- Turns a receiver's tuner shaft from the dial cord: one full turn, end to end, for 140 to 165 mm of cord.
- Datum: shaft axis and cord plane. The 6 mm shaft runs from 2 mm in front of the plane to the tuner, 32 mm behind it. A flat, 4.5 mm thick, covers its first 10 mm.
- The cord is 0.6 mm thick. Both ends fasten to the drum, one through a spring 4 mm across and 20 mm long when fitted. Tension is about 4 N.
- The cord is strung from behind, with the drum in place.
- Room: a switch 28 mm below the axis, the cord's straight run 30 mm above, and a lamp board 7.4 mm in front.
- 20,000 a year.

Cord travel sets the diameter: a 48 mm groove floor gives π × 48.6 = 152.7 mm a turn. With cheeks 1.5 mm high the drum is 51 mm across and passes the switch with at least 2.5 mm to spare.

I die-cast it in zinc, which can hold a screw thread and form the small details in one shot. The body is a cup open to the rear, 4.35 mm deep, so the spring lies inside and can be reached while stringing. The cord enters through a 1.5 mm slot in the rim. A 2.5 mm post holds the spring and the cord's other end. Even with both pulling at its tip, it sees 8 × 4.35 / 1.53 = 23 MPa.

The 15 mm hub stands 6 mm out behind the rim, so an M3 set screw can reach the shaft's flat clear of the cord. The bore is 6.1 mm. The cup's walls have 1° of draft, and the corners at its floor are rounded 0.4 mm.

The part in CadQuery (millimetres):

```python
"""Dial drum. z = 0 lies on its front face, 2.85 mm in front of the cord plane, and z points to the rear."""

from math import pi, radians, tan
import cadquery as cq

KNOB_BORE = (6.1, 8)
SET_SCREW = (3, 6)
DRUM_D = 48
GROOVE_W, CHEEK, CHEEK_H, DRUM_POST, DRUM_HUB = 3, 1.35, 1.5, (-12, 14), (15, 6)
WHEEL_W = GROOVE_W + 2 * CHEEK
DRAFT = 1


def tapped_from_below(part, d, z, reach):
    """The hole of a set screw, from the axis toward -y, in the given part."""
    return part.cut(cq.Workplane("XZ", origin=(0, 0, z)).circle(d / 2).extrude(reach))


def drum_casting():
    """Its cup opens to the rear, where the cord is tied and the spring is hooked."""
    groove_r, rim_r = DRUM_D / 2, DRUM_D / 2 + CHEEK_H
    cup_r, hub_r = DRUM_D / 2 - 1.5, DRUM_HUB[0] / 2
    top = WHEEL_W + DRUM_HUB[1]
    cup_draft = (WHEEL_W - CHEEK) * tan(radians(DRAFT))
    hub_draft = (top - CHEEK) * tan(radians(DRAFT))

    drum = (
        cq.Workplane("XZ")
        .polyline([
            (0, 0),
            (rim_r, 0),
            (rim_r, CHEEK),
            (groove_r, CHEEK),
            (groove_r, WHEEL_W - CHEEK),
            (rim_r, WHEEL_W - CHEEK),
            (rim_r, WHEEL_W),
            (cup_r, WHEEL_W),
            (cup_r - cup_draft, CHEEK),
            (hub_r, CHEEK),
            (hub_r - hub_draft, top),
            (0, top),
        ])
        .close()
        .revolve(360, (0, 0), (0, 1))
    )

    # the spring and the cord's other end hook on this post
    post = (
        cq.Workplane("XY", origin=(*DRUM_POST, CHEEK))
        .circle(2.5 / 2 + cup_draft)
        .extrude(WHEEL_W - CHEEK, taper=DRAFT)
    )
    drum = drum.union(post)

    # roots of the cup wall, the hub and the post
    drum = (
        drum.edges()
        .filter(
            lambda e: e.geomType() == "CIRCLE"
            and abs(e.Center().z - CHEEK) < 0.1
            and e.Length() < pi * (DRUM_D - 1)
        )
        .fillet(0.4)
    )

    # the cord comes in here
    cord_slot = cq.Workplane(
        "XY", origin=(DRUM_D / 2 * 0.8, DRUM_POST[1], CHEEK)
    ).box(12, 1.5, WHEEL_W, centered=(True, True, False))
    return drum.cut(cord_slot)


drum = drum_casting().faces(">Z").workplane(origin=(0, 0, 0)).hole(KNOB_BORE[0])
drum = tapped_from_below(drum, SET_SCREW[0], WHEEL_W + DRUM_HUB[1] / 2, DRUM_HUB[0])

result = drum
```
